This removable door of a microwave chamber carries the vial's tube; a gripper reaches in from above.

Datum: door axis, heights above the bench, mm.

- The underside closes the chamber at 160. An O-ring at 175.9 and a contact spring at 180.7 seal on a 70 diameter.
- Tube: 24.04 spigot, 160 to 176, with a 28 shoulder above; fitted for good.
- Socket: groove of radius 44 from 185 to 189.6, under a lip that ends at 193; two entry notches 22 wide. Home at 75°, out at 120°; 3 mm stop pins, radius 39.5, at 62.5° and 132.5°.
- At home, two opposite rods at 187.4 must be pushed out to radius 43, to close the microwaves' interlock switches, and 2.5 mm detent balls at 195.5 engage at radius 46.
- The well's wall has radius 46.4 from 193 to 198.5, then widens to 53 at 200; the well's rim is at 211.5.
- Gripper: sweeps to radius 28.5, down to 180.5. Its cover comes down to 203, and reaches radius 36.2 within 11° of 75° and 255°.
- Turned by gloved fingers; upward pull 220 N; solvent vapour.
- 300 a year.

The door is a cup turned from 6061 and nickel-plated, for good contact with the spring. Its 35 mm radius has a lead-in at the foot, so that it slides past O-ring and spring.

Inside, the cup has radius 32, which gives the gripper 3.5 mm of room and leaves a 3 mm wall. The floor is 16 mm thick, and the tube is pressed into it over nearly that whole length with 0.04 mm of interference.

Two lugs are 14 mm wide and 4 mm thick; one of them meets both stop pins, 45° of turn apart. At 110 N each they bend with about 13 MPa. Their tips reach radius 43 and fall away to both sides, so they work as cams that push the rods out gently.

A flange of radius 46 rests on the socket. Two tabs, 14 mm wide, rise from it to 210 for the fingers, outside radius 39, which clears the gripper's cover by 2.8 mm. A 1.8 mm dimple under each takes a detent ball.

CAD program (FreeCAD, mm):

```python
"""Attenuator. A cup with two bayonet lugs, two tabs to turn it by and a dimple for each detent."""

import FreeCAD as App
import Part
from FreeCAD import Vector
from math import hypot

ORIGIN = Vector(0, 0, 0)
UP = Vector(0, 0, 1)
RING_Z = (179, 185, 193)
LUG_ANGLE = 75
TAB_ANGLE = 75
LUG_W = 14
LUG_Z = (185.3, 189.3)
LUG_R = 43
FLANGE_R = 46
FLANGE_TOP = 196
CUP_FLOOR = 176
NECK_SEAT = (12, 12.02)
LOCKS = [LUG_ANGLE + angle for angle in (0, 180)]  # at each: a push rod and its switch, and a ball detent over them
DETENT_Z = 195.5
DIMPLE_D = 1.8


def prism(corners, z, amount):
    """An outline at height z, extruded upwards."""
    points = [Vector(x, y, z) for x, y in corners]
    return Part.Face(Part.makePolygon(points + points[:1])).extrude(UP * amount)


def turned(profile):
    """A section of (radius, z) corners, revolved about z."""
    points = [Vector(r, 0, z) for r, z in profile]
    return Part.Face(Part.makePolygon(points + points[:1])).revolve(ORIGIN, UP, 360)


ATTENUATOR = [(NECK_SEAT[0], 160), (34.3, 160), (35, 162), (35, LUG_Z[0]), (LUG_R + 0.3, LUG_Z[0]), (LUG_R + 0.3, LUG_Z[1]), (35, LUG_Z[1]), (35, RING_Z[2]), (FLANGE_R - 0.6, RING_Z[2]), (FLANGE_R, RING_Z[2] + 0.6),
              (FLANGE_R, 210), (39, 210), (39, FLANGE_TOP), (32, FLANGE_TOP), (32, CUP_FLOOR), (NECK_SEAT[0] + 0.4, CUP_FLOOR), (NECK_SEAT[0], CUP_FLOOR - 0.4)]
LUGS = [(side * x, side * y) for side in (1, -1) for x, y in ((LUG_R - 2.7, -LUG_W / 2), (LUG_R, -2), (LUG_R, 2), (LUG_R - 2.7, LUG_W / 2))]  # their tips are the interlocks' cams


def bar_across(angle, width, length, z):
    bar = Part.makeBox(length, width, z[1] - z[0], Vector(-length / 2, -width / 2, z[0]))
    return bar.rotated(ORIGIN, UP, angle)


def is_lug_root(edge):
    """The upright edges where the lugs meet the cup."""
    c = edge.CenterOfMass
    return edge.Length < 4.5 and hypot(c.x, c.y) < 36 and LUG_Z[0] + 0.01 < c.z < LUG_Z[1] - 0.01


lugs = Part.makeCylinder(35, 33, Vector(0, 0, 160))
lugs = lugs.fuse(prism(LUGS, LUG_Z[0], LUG_Z[1] - LUG_Z[0]).rotated(ORIGIN, UP, LUG_ANGLE))
lugs = lugs.makeFillet(3, [e for e in lugs.Edges if is_lug_root(e)])
lugs = lugs.fuse(Part.makeCylinder(47, FLANGE_TOP - RING_Z[2], Vector(0, 0, RING_Z[2])))
lugs = lugs.fuse(bar_across(TAB_ANGLE, LUG_W, 94, (FLANGE_TOP, 210))).removeSplitter()

attenuator = turned(ATTENUATOR).common(lugs).removeSplitter()
for angle in LOCKS:
    # 1 deep, and on out past the rim
    dimple = Part.makeCylinder(DIMPLE_D / 2, 2, Vector(FLANGE_R - 1, 0, DETENT_Z), Vector(1, 0, 0))
    attenuator = attenuator.cut(dimple.rotated(ORIGIN, UP, angle))

result = attenuator.removeSplitter()
Part.show(result)
```
